This gear drives the roll of a robot's forearm. A pinion of 22 teeth, module 2.5, 20°, turns it at a centre distance of 115 mm, and it turns a long hollow shaft. All lengths run forward from the rear face of its teeth. The pinion meshes from 0 to 20. A bearing of 100 x 125 x 19 carries it from 24, and an oil seal of 95 x 120 x 12 runs on it from 49. The shaft's coupling begins at 64.5 with a 90 mm bore, 7 long; its splines, module 2 with 40 teeth at 20°, must bear from 95 to 121. A second drive runs through the middle: its bearing, 55 x 80 x 19, sits inside from 0, its seal, 55 x 72 x 8, from 25, and its coupling is 60 across. Peak torque is 76 N m at about 1060 rpm, in grease. Build 200 a year.

A centre distance of 115 mm with 22 teeth on the pinion leaves 70 for the wheel, 180 mm over the tips. Gear, bearing seats and spline are one piece, so that they run true to each other. It is turned from 16MnCr5, hobbed at both ends and case-hardened; then the seats of bearings and seal are ground.

The bore steps from 80 for the inner bearing to 72 for its seal and 66 for the rest, which passes the 60 mm coupling with 3 mm all round. That leaves a wall of 4 mm at the 74 mm neck, where the spline hob runs out. It is enough: 76 N m over a section modulus of 29,200 mm³ is 2.6 MPa.

The pilot for the coupling is 89.75 across and has a groove for a 2 mm O-ring, which keeps grease in the splines. A 12 mm cone at the tip leads the shaft on. Gear teeth are cut 0.125 mm thin, since the quench makes them grow.

The seal's land ends in a cone that opens the lip as the wheel goes in. A 0.5 mm chamfer alone would be 94 mm across at its foot; a free lip is narrower than that, and could catch and tear. The cone runs from 95 mm across at 58 to 89.75 at 63, which is 28° to the axis and lies in front of where the lip runs.

The model, in CadQuery:

```python
"""J4 wheel. z runs forward, and the rear face of its teeth lies at z = 270."""

import math
import cadquery as cq

LEAD = 0.5
TUBE_PLAY = 0.25
SNUG = 0.01
BACKLASH = 0.05  # modules off the thickness of each spur tooth. A mesh is cut with 0.2 to 0.3 of play; growth and out-of-round from the quench leave 0.07 at the least
SPLINE_PLAY = 0.08
PRESSURE_ANGLE = 20
TUBE = 90  # outside of the long shaft
INNER_COUPLING = 60
SPLINE = (2, 40)  # involute: module, teeth
SPLINE_PILOT, SPLINE_GROOVE = 8, 3  # the coupling's skirt lies on this pilot, whose O-ring keeps the splines in their grease
SPLINE_NECK = 24
SPLINE_LENGTH = 26
SPLINE_NOSE = 12
GEAR_LEVELS = (270, 290)
SPUR = (2.5, 70)  # module, wheel
SHOULDER = 106
BEARINGS = {"3911": (55, 80, 19), "3820": (100, 125, 19)}
RING_GROOVE = (1.7, 2.7)  # depth and width, for a cord of 2
OIL_SEALS = {  # DIN 3760: bore, outside, width
    "J4 wheel seal": (95, 120, 12), "J5 wheel seal": (55, 72, 8)}
SEAL_GAP, SEAL_LAND = 6, 2  # from a bearing to its seal, and from this to the tail
SEAL_CONE = 5  # length of the cone that opens the J4 seal's lip; it lies in front of where the lip runs


def polar(radius, angle):
    return radius * math.cos(math.radians(angle)), radius * math.sin(math.radians(angle))


def involute(module, teeth, angle, radius, thinned):
    """Half the angle that a tooth takes up at this radius."""
    pressure = math.radians(angle)
    roll = math.acos(min(1, module * teeth / 2 * math.cos(pressure) / radius))
    return math.degrees((math.pi / 2 - thinned / module) / teeth + math.tan(pressure) - pressure - math.tan(roll) + roll)


def tip(module, teeth):
    return module * (teeth + 2)


def root_circle(module, teeth):
    return module * (teeth - 2.5)


def spur_flank(module, teeth, thinned, beyond):
    """Three points (radius, angle) of a flank, from its foot to so far beyond the tip."""
    base, top = max(root_circle(module, teeth), module * teeth * math.cos(math.radians(PRESSURE_ANGLE))) / 2, tip(module, teeth) / 2 + beyond
    return [(r, involute(module, teeth, PRESSURE_ANGLE, r, thinned)) for r in (base, base + 0.4 * (top - base), top)]


def tooth_gaps(module, teeth, z0, z1, thinned):
    """What the hob takes off the blank. A tooth stands on +x."""
    root, flank = root_circle(module, teeth) / 2, spur_flank(module, teeth, thinned, 0.5)
    low = [polar(r, a) for r, a in flank]
    high = [polar(r, 360 / teeth - a) for r, a in flank]
    profile = (
        cq.Workplane("XY", origin=(0, 0, z0))
        .moveTo(*low[0]).threePointArc(low[1], low[2])
        .lineTo(*high[2]).threePointArc(high[1], high[0])
    )
    if flank[0][0] > root:
        profile = profile.lineTo(*polar(root, 360 / teeth - flank[0][1])).lineTo(*polar(root, flank[0][1]))
    gap = profile.close().extrude(z1 - z0).val()
    gaps = [gap.rotate(cq.Vector(0, 0, 0), cq.Vector(0, 0, 1), 360 / teeth * k) for k in range(teeth)]
    return cq.Workplane(obj=cq.Compound.makeCompound(gaps))


# levels along z
rear, gear_front = GEAR_LEVELS
bearing = 294  # the one in front of the wheel; it has two rows, and holds it square
bearing_end = bearing + BEARINGS["3820"][2]
tail_root = bearing_end + SEAL_GAP + OIL_SEALS["J4 wheel seal"][2] + SEAL_LAND
groove = tail_root + SPLINE_GROOVE
groove_end = groove + RING_GROOVE[1]
pilot_end = tail_root + SPLINE_PILOT
spline_start = pilot_end + SPLINE_NECK
taper = spline_start + SPLINE_LENGTH
end = taper + SPLINE_NOSE
inner_bearing_end = rear + BEARINGS["3911"][2]
inner_seal_back = inner_bearing_end + SEAL_GAP + OIL_SEALS["J5 wheel seal"][2]

# radii
crest = tip(*SPUR) / 2
shoulder = SHOULDER / 2
journal = (BEARINGS["3820"][0] + SNUG) / 2
land = OIL_SEALS["J4 wheel seal"][0] / 2
pilot = (TUBE - TUBE_PLAY) / 2
groove_floor = TUBE / 2 - RING_GROOVE[0]
neck = (math.floor(root_circle(*SPLINE)) - 1) / 2
spline_crest = tip(*SPLINE) / 2
nose = neck - 1.5

# The bore holds the bearing and the seal of the next wheel, and lets that one's long shaft pass.
bearing_seat = (BEARINGS["3911"][1] - SNUG) / 2
seal_seat = OIL_SEALS["J5 wheel seal"][1] / 2
passage = 1.1 * INNER_COUPLING / 2

section = [
    (crest, rear), (crest, gear_front),
    (shoulder, gear_front), (shoulder, bearing - LEAD), (shoulder - LEAD, bearing),
    (journal, bearing), (journal, bearing_end - LEAD), (journal - LEAD, bearing_end),
    (land, bearing_end), (land, tail_root - SEAL_CONE),
    (pilot, tail_root), (pilot, groove),
    (groove_floor, groove), (groove_floor, groove_end),
    (pilot, groove_end), (pilot, pilot_end),
    (neck, pilot_end), (neck, spline_start),
    (spline_crest, spline_start), (spline_crest, taper), (nose, end),
    (passage + LEAD, end), (passage, end - LEAD),
    (passage, inner_seal_back + LEAD), (passage + LEAD, inner_seal_back),
    (seal_seat, inner_seal_back), (seal_seat, inner_bearing_end + LEAD), (seal_seat + LEAD, inner_bearing_end),
    (bearing_seat, inner_bearing_end), (bearing_seat, rear + LEAD), (bearing_seat + LEAD, rear),
]

gear = (
    cq.Workplane("XZ")
    .polyline(section).close()
    .revolve(360, (0, 0, 0), (0, 1, 0))
    .cut(tooth_gaps(*SPUR, rear, gear_front, BACKLASH * SPUR[0]))
    .cut(tooth_gaps(*SPLINE, spline_start, end, SPLINE_PLAY))
)

result = gear
```
